- Joins the frame of a prosthetic hand to its forearm connector.
- Datum: centre of the connector's flange face; x across the hand, y toward its back, z toward the fingers.
- Connector: flange 41 mm in diameter, lying flat on the part; spigot 21.9 mm in diameter, 1.5 mm high; four M3 screws at radius 17 mm, at 45° to the axes, reaching 6 mm past the flange.
- Frame: two feet, from y = -8 to 11, beyond x = ±9. They have M4 threads at (±15, -4), M3 threads at (±13.2, 7) and reamed 2.52 mm dowel holes, 3.5 mm deep, at (±20.6, -4).
- Four supply and data wires leave the spigot's bore and turn into the hand between the feet.
- The palm cover's outer face ends at y = -15.5.
- Load: 8.8 N m, tipping the hand toward its back.
- Indoors, touched by sweat; 20 a year.

The plate must pass a bending moment between two screw patterns and let wires through the middle. I mill it from 7075-T6, 50 mm in diameter and 8 mm thick: the connector's side first, then the wire recess from the other.

The moment tips the frame about its back edge at y = 11, so the M4 screws have a lever of 15 mm. If they work alone, each takes 8800/15/2 = 293 N. Their heads sink 4.3 mm so that the flange lies flat, which leaves 3.7 mm of metal under them. The M3 heads are sunk too.

A 22 mm pocket, 1.7 mm deep, centres the spigot. The wires pass a 10 mm hole into a recess 17 mm wide and 3.5 mm deep; 2.8 mm remains between the two pockets. Dowel holes of 2.48 mm grip the 2.5 mm dowels. The flat at y = -15.5 keeps the plate flush with the palm cover.

The model, in FreeCAD:

```python
"""Wrist plate. The connector's flange face, the brief's datum, lies at z = 20 here; the frame stands on the face at z = 28."""

import math
import FreeCAD as App
import Part
from FreeCAD import Vector

SIDES = (-1, 1)


def turned(point, degrees):
    """A point of a plane, turned about the origin."""
    c, s = math.cos(math.radians(degrees)), math.sin(math.radians(degrees))
    return (point[0] * c - point[1] * s, point[0] * s + point[1] * c)


DOWEL_D = 2.5
DOWEL_TIGHT = DOWEL_D - 0.02
WRIST_D, WRIST_Z, WRIST_FLAT, WRIST_CHAMFER = 50, (20, 28), -15.5, 0.8
WRIST_CORNER = 3
WRIST_RECESS_X, WRIST_RECESS_Y, WRIST_RECESS_DEPTH, WRIST_HOLE = 13, 17, 3.5, 10
STUB_D = 22
SPIGOT_H = 1.5
ADAPTER_SCREWS = [turned((17, 0), angle) for angle in (45, 135, 225, 315)]
# x, y, d, hole, sink
FRAME_FEET = [(s * 15, -4, 4, 4.5, 7.5) for s in SIDES]
FRAME_HEELS = [(s * 13.2, 7, 3, 3.4, 6) for s in SIDES]
HEAD_SUNK = 0.3
WRIST_DOWELS = [(s * 20.6, -4) for s in SIDES]
# x, y, diameter, depth from the flange face
WRIST_HOLES = [
    (0, 0, WRIST_HOLE, 8),
    *[(x, y, 3, 8) for x, y in ADAPTER_SCREWS],
    *[(x, y, sink, d + HEAD_SUNK) for x, y, d, hole, sink in FRAME_FEET + FRAME_HEELS],
    *[(x, y, hole, 8) for x, y, d, hole, sink in FRAME_FEET + FRAME_HEELS],
    *[(x, y, DOWEL_TIGHT, 8) for x, y in WRIST_DOWELS],
]


def outline(corners, z):
    """A flat face at height z from its corners (x, y) or (x, y, radius)."""
    points, stretches = [Vector(c[0], c[1], z) for c in corners], []
    for k, corner in enumerate(corners):
        here = points[k]
        if len(corner) < 3:
            stretches.append([here])
            continue
        back = (points[k - 1] - here).normalize()
        on = (points[(k + 1) % len(points)] - here).normalize()
        half = back.getAngle(on) / 2
        reach, sag = corner[2] / math.tan(half), corner[2] / math.sin(half) - corner[2]
        stretches.append([here + back * reach, here + (back + on).normalize() * sag, here + on * reach])
    edges = []
    for this, following in zip(stretches, stretches[1:] + stretches[:1]):
        if len(this) == 3:
            edges.append(Part.Arc(*this).toShape())
        if (following[0] - this[-1]).Length > 1e-6:
            edges.append(Part.LineSegment(this[-1], following[0]).toShape())
    return Part.Face(Part.Wire(edges))


def wrist_plan():
    """The round plate with its flat and the rounded corners beside it."""
    r, z = WRIST_D / 2, WRIST_Z[0]
    cy = WRIST_FLAT + WRIST_CORNER
    cx = math.sqrt((r - WRIST_CORNER) ** 2 - cy ** 2)
    out = Vector(cx, cy, 0).normalize()
    middle = Vector(cx, cy, 0) + (out + Vector(0, -1, 0)).normalize() * WRIST_CORNER

    def at(side, x, y):
        return Vector(side * x, y, z)

    edges = [
        Part.LineSegment(at(-1, cx, WRIST_FLAT), at(1, cx, WRIST_FLAT)).toShape(),
        Part.Arc(at(1, cx, WRIST_FLAT), at(1, middle.x, middle.y), at(1, out.x * r, out.y * r)).toShape(),
        Part.Arc(at(1, out.x * r, out.y * r), Vector(0, r, z), at(-1, out.x * r, out.y * r)).toShape(),
        Part.Arc(at(-1, out.x * r, out.y * r), at(-1, middle.x, middle.y), at(-1, cx, WRIST_FLAT)).toShape(),
    ]
    return Part.Face(Part.Wire(edges))


WRIST_RECESS = [(-WRIST_RECESS_X - 2, -18), (-8.5, -12.5, 3), (-8.5, WRIST_RECESS_Y, 4), (8.5, WRIST_RECESS_Y, 4), (8.5, -12.5, 3), (WRIST_RECESS_X + 2, -18)]


def make_wrist_plate():
    plate = wrist_plan().extrude(Vector(0, 0, WRIST_Z[1] - WRIST_Z[0]))
    rims = [e for e in plate.Edges if abs(e.Vertexes[0].Z - e.Vertexes[-1].Z) < 1e-6]
    plate = plate.makeChamfer(WRIST_CHAMFER, rims)
    recess = outline(WRIST_RECESS, WRIST_Z[1] - WRIST_RECESS_DEPTH)
    plate = plate.cut(recess.extrude(Vector(0, 0, WRIST_RECESS_DEPTH)))
    plate = plate.cut(Part.makeCylinder(STUB_D / 2, SPIGOT_H + 0.2, Vector(0, 0, WRIST_Z[0])))
    for x, y, d, depth in WRIST_HOLES:
        plate = plate.cut(Part.makeCylinder(d / 2, depth, Vector(x, y, WRIST_Z[0])))
    return plate


result = make_wrist_plate()
Part.show(result)
```
